A reusable closure for a small solvent cell, to be opened and shut by gloved fingers.

Everything is measured from the cell's top face. The socket below it is ground fused silica, 9.30 mm across at that face and 8.80 mm at 5 mm down, tapering evenly. Its top 0.5 mm is eased outward and its last 0.2 mm is bevelled. Below 5 mm is the sample chamber, which has only 0.375 mL to spare, so a new stopper must keep out of it. Above the face there is 15 mm of height and 15 mm of width.

It must hold water, ethanol, acetone or hexane upside down for 10 minutes, without grease. Pressing it home may take 20 N, pulling it out 10 N. Users set it down on the bench between steps, and the wetted end must not touch. It is seated at the working temperature, 5 to 60 °C. We need 5,000 a year.

PTFE resists all four solvents and is soft enough to seal on ground silica without grease. It can't be injection moulded, so the stopper is turned from rod, tip outward, and no jaw touches the cone.

The cone copies the socket's 1:10 taper and is 0.02 mm larger when its tip is level with the socket's lower end. Roughness should take up half of that. The rest gives about 116 N on the wall over 4 mm of contact. With friction of 0.1 and a slope of 0.05, that means 17.5 N to press in and 5.8 N to pull out, both to be tested.

The cone runs to a rounded shoulder 8 mm above the tip, so about 2.5 mm of it stays outside. The chamber can spare the room for all of that, about 0.16 mL, as a reserve for wear. A 0.5 mm chamfer leads the tip in. Above a 7.6 mm neck sits a head 12.8 mm across and 3.8 mm thick, 5 mm clear of the cell, so the cone always seats first. The rims are rounded to 1.8 mm, leaving a 9.2 mm flat to stand on, tip up.

CAD program (FreeCAD, mm):

```python
"""Stopper."""

from math import radians, sin, tan

import FreeCAD as App
import Part
from FreeCAD import Vector

BLOCK_H = 5
TAPER = 1 / 10  # on the diameter; it takes up the scatter of both cones
SOCKET_D = 9.3  # at the block's top face
THROAT_D = SOCKET_D - TAPER * BLOCK_H
LEAD_IN = 0.5  # length of the lead-ins on the socket's rim and the stopper's tip
LEAD_ANGLE = 30
LEAD_STEP = LEAD_IN * tan(radians(LEAD_ANGLE))
SQUEEZE = 0.02  # on the diameter; the hand sets it by pressing the stopper home
TIP_D = THROAT_D + SQUEEZE
STOPPER_L = 13.8
CONE_L = 8
SHOULDER_L = 1
SHOULDER_R = 1
NECK_D = 7.6
NECK_R = 0.5  # under the head
HEAD_D = 12.8
HEAD_T = 3.8
HEAD_R = 1.8


def corner_arc(before, corner, after, radius):
    """Arc that rounds the corner between two straight lines."""
    a = (before - corner).normalize()
    b = (after - corner).normalize()
    inward = (a + b).normalize()
    half = a.getAngle(b) / 2
    setback = radius / tan(half)
    middle = corner + inward * (radius / sin(half) - radius)
    return corner + a * setback, middle, corner + b * setback


def stopper_section():
    """Half section of the stopper: radius along x, and height above the tip along z."""
    seal_r = (TIP_D + TAPER * LEAD_IN) / 2
    shoulder = ((TIP_D + TAPER * CONE_L) / 2, CONE_L)
    neck = [(NECK_D / 2, CONE_L + SHOULDER_L), (NECK_D / 2, STOPPER_L - HEAD_T)]
    rim = [(HEAD_D / 2, STOPPER_L - HEAD_T), (HEAD_D / 2, STOPPER_L)]
    outline = [(0, 0), (seal_r - LEAD_STEP, 0), (seal_r, LEAD_IN), shoulder, *neck, *rim, (0, STOPPER_L)]
    radii = [0, 0, 0, SHOULDER_R, NECK_R, NECK_R, HEAD_R, HEAD_R, 0]
    points = [Vector(x, 0, z) for x, z in outline]

    edges = []
    last = points[0]
    for i in range(1, len(points)):
        if radii[i]:
            start, middle, end = corner_arc(points[i - 1], points[i], points[i + 1], radii[i])
            edges.append(Part.LineSegment(last, start).toShape())
            edges.append(Part.Arc(start, middle, end).toShape())
            last = end
        else:
            edges.append(Part.LineSegment(last, points[i]).toShape())
            last = points[i]
    edges.append(Part.LineSegment(last, points[0]).toShape())
    return Part.Face(Part.Wire(edges))


section = stopper_section()
stopper = section.revolve(Vector(0, 0, 0), Vector(0, 0, 1), 360)

result = stopper
Part.show(result)
```
